The last piece of a 130 kg handling robot, to which customers bolt their grippers. Datum: the face of the reducer's output carrier, z = 0, outward positive.

- Carrier: Ø116, 12 M8 on Ø78 from 15°, a Ø6 dowel on the same circle at 180°. A face O-ring of 41 mm bore seals round its open centre, Ø19.
- The reducer's fixed case stands at z = -6 outside the carrier.
- Gripper side after ISO 9409-1-125-6-M10, at z = 34: rim Ø160 h8, which centres the gripper, six M10 on Ø125 from 30°, one Ø10 H7 hole at 180°. Nothing may stand above this face.
- The reducer must be fillable with grease through this piece while it is fitted.
- A zeroing gauge needs a radial hole Ø6 × 8 in the rim at z = 20 and 112.5°.
- Peak torque 1,030 N·m; load 130 kg.
- Grippers are changed often. 300 a year.

Grippers come and go, so the threads and the rim must wear well: C45, turned from bar and blackened. The tool's holes are drilled, tapped and reamed in one set-up, which keeps them true to each other.

The back has a shallow Ø116 recess that centres on the carrier. Its lip reaches z = -4, so 2 mm remain to the fixed case.

Twelve M8 heads must vanish below the gripper's face. A recess Ø100 × 8 and counterbores 9 mm deep put their seats at z = 17. The standard's recess is Ø80, so grippers must centre on the rim. Friction carries the torque: at 33 N·m a screw clamps about 20 kN, and 12 × 20 × 0.15 × 0.039 m = 1.4 kN·m, against 1.03. The dowel only sets the angle.

Grease enters by a plugged port in the rim at 240°, midway between two M10 holes, runs inward, and drops into the carrier's open centre, inside the O-ring.

The model, in CadQuery:

```python
"""Tool flange. The carrier's face, z = 0 in the brief, lies at z = 226 here."""

import math
import cadquery as cq

LEAD_IN = 1
PLAY = 0.04
SMALL_DOWEL = (6, 16)
ZERO_PIN = (6, 8)  # reamed holes for the zeroing gauges: diameter and depth
DRILL_POINT, REAM_SHORT = 0.3, 0.5  # height of a 118 degree point, in diameters; a reamer stops short of it
PITCH = {6: 1, 10: 1.5}
TAP_DRILL = {6: 5, 10: 8.5}
CLEARANCE = {8: 9}
COUNTERBORE = {8: 15}
PLUG_D, PLUG_LENGTH, GREASE_WAY = 10, 8, 6.8  # grease plugs and passages; the plugs' taper thread is drawn parallel


def polar(r, angle):
    return r * math.cos(math.radians(angle)), r * math.sin(math.radians(angle))


def drill(at, d, depth, size=0, thread=0, reamed=False):
    """Drills for like holes at the workplane's points, against its normal; thread is the tapped length."""
    r = d / 2
    mouth = [(0, 1), (size / 2, 1), (size / 2, -thread), (r, -thread)] if thread else [(0, 1), (r, 1)]
    floor = -depth - REAM_SHORT * reamed
    bit = (
        cq.Workplane("XZ")
        .polyline([*mouth, (r, floor), (0, floor - DRILL_POINT * d)])
        .close()
        .revolve(360, (0, 0, 0), (0, 1, 0))
        .val()
    )
    return at.eachpoint(lambda loc: bit.moved(loc), True)


def tap(at, size, thread):
    return drill(at, TAP_DRILL[size], thread + 3 * PITCH[size], size, thread)


def level(z):
    return cq.Workplane("XY", origin=(0, 0, z))


def underside(x, y, z):
    return cq.Workplane(cq.Plane(origin=(x, y, z), xDir=(1, 0, 0), normal=(0, 0, -1)))


def rim(radius, angle, z):
    """A workplane on the rim, facing outward."""
    return cq.Workplane(cq.Plane(origin=(*polar(radius, angle), z), xDir=(0, 0, 1), normal=(*polar(1, angle), 0)))


FLANGE_OUT = 260
FLANGE_FACE = 226
FLANGE_ZERO = 112.5  # the angle of the zeroing holes in this rim and in the fixed housing behind it, between the screws of both
CARRIER_CIRCLE, CARRIER_SCREW, CARRIER_GRIP = 78, 8, 17
SPIGOT = 116
TOOL_FLANGE, TOOL_BACK, TOOL_RECESS, TOOL_BORE = 160, 222, (100, 8), 30
TOOL_CIRCLE, TOOL_DOWEL = 125, 10  # holes, dowel and the 160 h8 rim that centres the tool to ISO 9409-1-125-6-M10; the 100 H7 recess is the maker's own
TOOL_FLOOR = FLANGE_OUT - TOOL_RECESS[1]
PORT_ANGLE, PORT_HEIGHT = 240, 234

# turned body, with the centre recess
r, recess, spigot = (TOOL_FLANGE - PLAY) / 2, TOOL_RECESS[0] / 2, SPIGOT / 2
flange = (
    cq.Workplane("XZ")
    .polyline([
        (0, FLANGE_FACE), (spigot, FLANGE_FACE), (spigot, TOOL_BACK + LEAD_IN), (spigot + LEAD_IN, TOOL_BACK),
        (r - 1, TOOL_BACK), (r, TOOL_BACK + 1), (r, FLANGE_OUT - 1.5), (r - 1.5, FLANGE_OUT),
        (recess + LEAD_IN, FLANGE_OUT), (recess, FLANGE_OUT - LEAD_IN), (recess, TOOL_FLOOR),
        (TOOL_BORE / 2, TOOL_FLOOR), (TOOL_BORE / 2, TOOL_FLOOR - 4), (0, TOOL_FLOOR - 4),
    ])
    .close()
    .revolve(360, (0, 0, 0), (0, 1, 0))
)

# screws into the carrier
flange = (
    flange.copyWorkplane(level(TOOL_FLOOR))
    .polarArray(CARRIER_CIRCLE / 2, 15, 360, 12)
    .cboreHole(CLEARANCE[CARRIER_SCREW], COUNTERBORE[CARRIER_SCREW], TOOL_FLOOR - FLANGE_FACE - CARRIER_GRIP)
)

# tool's screws and dowel, and the small screws in the recess
flange = (
    flange
    .cut(tap(level(FLANGE_OUT).polarArray(TOOL_CIRCLE / 2, 30, 360, 6), 10, 18))
    .cut(drill(level(FLANGE_OUT).pushPoints([(-TOOL_CIRCLE / 2, 0)]), TOOL_DOWEL, 12, reamed=True))
    .cut(tap(level(TOOL_FLOOR).polarArray(48 / 2, 30, 360, 6), 6, 10))
)

# grease port in the rim, and its passage to the bore of the carrier
inlet = rim(TOOL_FLANGE / 2, PORT_ANGLE, PORT_HEIGHT)
grease = (
    drill(inlet, TAP_DRILL[PLUG_D], 15, PLUG_D, PLUG_LENGTH + 3)
    .add(drill(inlet, GREASE_WAY, TOOL_FLANGE / 2 - 6))
    .add(drill(underside(*polar(6, PORT_ANGLE), FLANGE_FACE), GREASE_WAY, PORT_HEIGHT - FLANGE_FACE))
)
flange = flange.cut(grease)

# carrier's dowel, midway between two crankshafts, and the zeroing hole
result = (
    flange
    .cut(drill(underside(-CARRIER_CIRCLE / 2, 0, FLANGE_FACE), SMALL_DOWEL[0], SMALL_DOWEL[1] / 2 + 2, reamed=True))
    .cut(drill(rim(TOOL_FLANGE / 2, FLANGE_ZERO, FLANGE_OUT - 14), *ZERO_PIN, reamed=True))
)
```
